Background: a small control processor on a switch card gives off 12 W and sits in the air drawn through the card from front to rear. It needs its own heat sink.

- The processor is 27 mm square and its top is 2.5 mm above the board. A thermal pad, 24 mm square and 0.25 mm thick, lies between.
- Two sprung push pins hold the sink down. They stand 19.5 mm in front of and behind the processor's centre, with 3 mm shanks and springs 4.6 mm across.
- The springs sit 3 mm above the sink's contact face. The pins' heads, 6 mm across, rest on the springs, 13 mm above that face.
- The next card's underside is 38.5 mm above the board. Keep within 60 mm across the card.
- Air arrives at up to 55 °C and about 1.8 m/s.
- 4,000 are needed a year.

With fins running front to rear the section is constant, so an extrusion suits it: aluminium 6063, sawn to 46 mm and black anodised. Only the pin seats need milling, which keeps tooling small for 4,000 a year.

The sink is 40 mm wide and 21 mm high, including a 3 mm base. Fourteen fins, 1 mm thick, stand 3 mm apart. The gaps are 2 mm wide and 18 mm deep, a ratio of 9 that the extrusion die must bear. The fins offer about 14 × 2 × 18 × 46 = 23,000 mm². At an assumed 25 W/m²K, 12 W raises them about 21 K over the air, to be tested.

At each end a 7 mm wide notch is milled down to the base. It removes the two middle fins round the pin and leaves room for the 4.6 mm spring and the pin's 6 mm head. The 3.2 mm holes let the sink settle flat on the processor.

The model, in OpenSCAD:

```openscad
// Processor sink. The origin is the middle of its contact face, 2.75 mm above the board; Y runs front to rear, Z up.

$fn = 96;

CPU_SINK_W = 40;
CPU_SINK_L = 46;
CPU_SINK_H = 21;
CPU_BASE = 3;
CPU_FINS = 14;
CPU_FIN_T = 1;
CPU_PINS = [[0, -19.5], [0, 19.5]];
PIN_HOLE = 3.2;
NOTCH_W = 7;
CPU_FIN_X = [for (i = [0 : CPU_FINS - 1]) (i / (CPU_FINS - 1) - 0.5) * (CPU_SINK_W - CPU_FIN_T)];
eps = 0.01;

module base() {
    translate([-CPU_SINK_W / 2, -CPU_SINK_L / 2, 0])
        cube([CPU_SINK_W, CPU_SINK_L, CPU_BASE]);
}

module fins() {
    for (x = CPU_FIN_X)
        translate([x - CPU_FIN_T / 2, -CPU_SINK_L / 2, 0])
            cube([CPU_FIN_T, CPU_SINK_L, CPU_SINK_H]);
}

// Round-ended notch about a pin, open to the nearer end of the sink
module notch(pin) {
    translate([0, 0, CPU_BASE])
        linear_extrude(CPU_SINK_H)
            hull()
                for (p = [pin, 2 * pin])
                    translate(p) circle(d = NOTCH_W);
}

difference() {
    union() {
        base();
        fins();
    }
    for (pin = CPU_PINS) {
        notch(pin);
        translate([pin[0], pin[1], -eps])
            cylinder(d = PIN_HOLE, h = CPU_BASE + 2 * eps);
    }
}
```
